This carries the whole eye unit of a robot head: the frame that tilts and the servo that tilts it. Origin is the middle of the tilt axis, x rearward, y to the right, z up.

The frame's side faces are at y = ±39. A flanged sleeve, 4.4 mm across and 3.6 mm long, is screwed to each as a pivot. The frame tilts 15 degrees each way and needs the middle free back to x = 27. The mask is 9 mm ahead of the pivots, and the roof is at z = 46.

Below is a rail with its top at z = -4.5. It has M3 threads at x = 54, y = ±7, and a tapered key, 18 x 4 x 1.2 mm, along y at x = 45.5.

The micro servo's shaft lies at x = 37, z = 24.5 and points to +y, with the ears' underside at y = -3. The body is 22.8 x 12.2 mm and hangs down from the shaft; the ear holes are 8.2 mm above the shaft and 19.4 mm below. The lead leaves the body's upper end. The horn can pull 12 N. Two a year.

One piece should hold pivots and servo, because the link between them only works if their distance is fixed. Its shape has no simple stock form, so it is printed in PLA at 40 % infill, standing on its foot. The wall above the servo's pocket then hangs free for 15 mm, and is printed on support.

A 7 mm plate lies on the rail and forks into two arms round the moving frame. Each arm ends in an ear 3 mm thick, 0.3 mm clear of the frame and 0.6 mm shorter than the sleeve, so the pivot turns freely once its screw is tight. Both 4.5 mm bearings are drilled in one jig after printing, which puts them in line.

The servo is screwed to an upright wall, 5.5 mm thick. Its pocket is open toward the eyes, so the servo slides in sideways and its lead never has to be threaded through a hole. A thicker block supports the wall's lower part.

Two holes for the clamp screws and a key socket in the underside bring the stand back to the same place on the rail.

The part in CadQuery (millimetres):

```python
"""Eye stand."""

import cadquery as cq

M3_CLEAR = 3.4
SMALL_PILOT = 1.7
LEAD_IN = 0.4
KEY_L, KEY_W, KEY_H, KEY_PLAY = 18, 4, 1.2, 0.1  # the rail's tapered key, and its socket's play on each side
MICRO_L = 22.8
MICRO_W = 12.2
MICRO_SHAFT = 5.8
MICRO_EAR_AT = (-8.2, 19.4)
MICRO_MID = MICRO_L / 2 - MICRO_SHAFT
CRANK = 14
POCKET_PLAY = 0.4
EYE_Z = -5.5
BRACKET_Z = -58.5
COLUMN_X = 79
COLUMN_H = 37.5
SLOT_RAIL_H = 11
CLAMP_Y = 7
CLAMP_SINK = 1
RAIL_KEY_X = -8.5
SLOT_RAIL_Z = BRACKET_Z + COLUMN_H
STAND_Z = SLOT_RAIL_Z + SLOT_RAIL_H
EYE_X = 25
LINK_T = 3
PIVOT_D = 4.5
PIVOT_MOUTH = 5.1
PIVOT_PLAY = 0.3
TILT_HALF_W = 39
TILT_TAIL = 23
TILT_SERVO_X, TILT_SEAT_Y, TILT_LINK_L = TILT_TAIL + CRANK, -3, 24.5
STAND_T, STAND_FRONT, STAND_BACK, STAND_HALF_W, STAND_WALL_T, STAND_WALL_BACK = 7, 28, 62, 13, 5.5, 49


def block(x, y, z):
    """A box between the given limits."""
    return cq.Workplane("XY", origin=(x[0], y[0], z[0])).box(x[1] - x[0], y[1] - y[0], z[1] - z[0], centered=False)


def servo_slot(x, z, front, depth):
    """A micro servo slides in sideways from the front, so that its lead passes no wall."""
    back, end = x + (MICRO_W + POCKET_PLAY) / 2, (MICRO_L + POCKET_PLAY) / 2
    return (
        cq.Workplane("XZ", origin=(0, TILT_SEAT_Y, z))
        .polyline([
            (back, end), (front + LEAD_IN, end), (front, end + LEAD_IN),
            (front, -end - LEAD_IN), (front + LEAD_IN, -end), (back, -end),
        ])
        .close()
        .extrude(depth)
    )


low, high = STAND_Z - EYE_Z, STAND_Z - EYE_Z + STAND_T
inner, outer = TILT_HALF_W + PIVOT_PLAY, TILT_HALF_W + PIVOT_PLAY + LINK_T
servo_z = TILT_LINK_L - MICRO_MID

# One half of the fork with its pivot, then its mirror image
plan = [
    (STAND_FRONT, 0), (STAND_FRONT, 21), (14, inner), (0, inner), (0, outer),
    (16.5, outer), (42, STAND_HALF_W), (STAND_BACK, STAND_HALF_W), (STAND_BACK, 0),
]
pivot = cq.Workplane("ZX", origin=(0, inner, 0)).circle(-low).extrude(LINK_T)
stand = (
    cq.Workplane("XY", origin=(0, 0, low))
    .polyline(plan)
    .close()
    .extrude(STAND_T)
    .union(pivot)
    .copyWorkplane(cq.Workplane("ZX", origin=(0, outer, 0)))
    .pushPoints([(0, 0)])
    .cskHole(PIVOT_D, PIVOT_MOUTH, 90, depth=LINK_T)
    .mirror("XZ", union=True)
)

# Servo wall and its foot
stand = stand.union(
    block((STAND_FRONT, STAND_WALL_BACK), (TILT_SEAT_Y - STAND_WALL_T, TILT_SEAT_Y), (high, TILT_LINK_L + 12))
).union(
    block((STAND_FRONT, STAND_WALL_BACK), (-STAND_HALF_W, TILT_SEAT_Y), (high, servo_z - (MICRO_L + POCKET_PLAY) / 2))
)
stand = stand.cut(servo_slot(TILT_SERVO_X, servo_z, STAND_FRONT, TILT_SEAT_Y + STAND_HALF_W))
ear_holes = (
    cq.Workplane("XZ", origin=(0, TILT_SEAT_Y, 0))
    .pushPoints([(TILT_SERVO_X, TILT_LINK_L - x) for x in MICRO_EAR_AT])
    .circle(SMALL_PILOT / 2)
    .extrude(STAND_WALL_T)
)
stand = stand.cut(ear_holes)

# Clamp screws
stand = (
    stand.copyWorkplane(cq.Workplane("XY", origin=(0, 0, high)))
    .pushPoints([(COLUMN_X - EYE_X, y) for y in (-CLAMP_Y, CLAMP_Y)])
    .cboreHole(M3_CLEAR, 6.2, CLAMP_SINK, depth=STAND_T)
)

# Socket for the rail's key, with flanks of 45 degrees
socket = (
    cq.Workplane("XY", origin=(COLUMN_X + RAIL_KEY_X - EYE_X, 0, low))
    .rect(KEY_W + 2 * KEY_PLAY, KEY_L + 2 * KEY_PLAY)
    .extrude(KEY_H + 2 * KEY_PLAY, taper=45)
)
result = stand.cut(socket)
```
